In a grinding spindle for 7,000 rpm, a collar on the steel shaft is held axially between two stationary plates, on films of air. Design the plate; one pattern should serve both sides.

All diameters are about the shaft's axis:
- shaft 70, passing through; collar 116, running 0.015 from the plate's face
- housing bore 132
- a spacer ring, 117 inside and 132 outside, bears on the film face's rim; room for the plate is 20 axially
- the back is clamped on a flat face that reaches in to 73
- air at 0.5 MPa arrives at the back of one plate, through a 6 mm hole 55 from the axis
- the other plate gets its air through the first one and the spacer, which has two opposite 3.3 holes, 62 from the axis; one takes air, the other a 3 mm locating pin

Supply air must not leak along the back to the shaft. The wheel's thrust is 300 N. Yearly need: 120.

Bronze CuSn12, because a film of 0.015 may one day touch down on a steel collar. The plate is turned from cast tube, ground outside and lapped on both faces.

It is 131.96 outside, 71 inside and 20 thick. A chamber 2 deep in the back, from 88 to 128, catches the air 55 from the axis and spreads it to 30 feed holes on a circle of 94, midway across the collar's land. Each hole is 3 wide and ends in a jet 0.4 wide and 2 long. That is our finest drill; finer jets would make a stiffer film.

Two 3.3 holes on a circle of 124 open into the same chamber. One passes air on and the other takes the pin, so both plates are alike. An O-ring groove 1.6 deep, between the chamber and the bore, shuts off the shaft side.

The land measures π/4 × (116² − 71²) = 6,600 mm². The 300 N thrust needs a mean there 0.045 MPa above that of the opposite film, against 0.5 supplied.

The model, in CadQuery:

```python
"""Thrust plate."""

import cadquery as cq

SEAL_GROOVE = (2.7, 1.6)
JOURNAL = 70
THRUST_D = 132
THRUST_T = 20
THRUST_AIR = 124
THRUST_CHAMBER, JET_D, JET_FEED, JET_L = (128, 88, 2), 0.4, 3, 2
THRUST_SEAL = 76
THRUST_JET_CIRCLE = 94
THRUST_JET_COUNT = 30
AIR_PASSAGE_D = 3.3


def ring(outer, inner, height):
    return cq.Workplane("XY").circle(outer / 2).circle(inner / 2).extrude(height)


def seal_circle(bore):
    """The middle of the groove for an O-ring of cord 2 that the air pushes inward."""
    return bore - 0.2 + SEAL_GROOVE[0]


def orifice(depth):
    """A feed hole from z = 0 that ends in a jet at z = depth."""
    return (
        cq.Workplane("XZ")
        .polyline([
            (0, depth),
            (JET_D / 2, depth),
            (JET_D / 2, depth - JET_L),
            (JET_FEED / 2, depth - JET_L - 0.3 * (JET_FEED - JET_D)),
            (JET_FEED / 2, 0),
            (0, 0),
        ])
        .close()
        .revolve(360, (0, 0), (0, 1))
    )


jet = orifice(THRUST_T).val()
jets = (
    cq.Workplane("XY")
    .polarArray(THRUST_JET_CIRCLE / 2, 180 / THRUST_JET_COUNT, 360, THRUST_JET_COUNT)
    .eachpoint(lambda loc: jet.moved(loc))
)
holes = (
    cq.Workplane("XY")
    .polarArray(THRUST_AIR / 2, 0, 360, 2)
    .circle(AIR_PASSAGE_D / 2)
    .extrude(THRUST_T)
)

seal = seal_circle(THRUST_SEAL)
plate = (
    ring(THRUST_D - 0.04, JOURNAL + 1, THRUST_T)
    .cut(ring(*THRUST_CHAMBER))  # air chamber in its back
    .cut(ring(seal + SEAL_GROOVE[0], seal - SEAL_GROOVE[0], SEAL_GROOVE[1]))  # an O-ring shuts the chamber off from the shaft, against the flat face behind the plate
    .cut(jets)
    .cut(holes)  # one hole takes the air to the other plate, the other the pin
)

result = plate
```
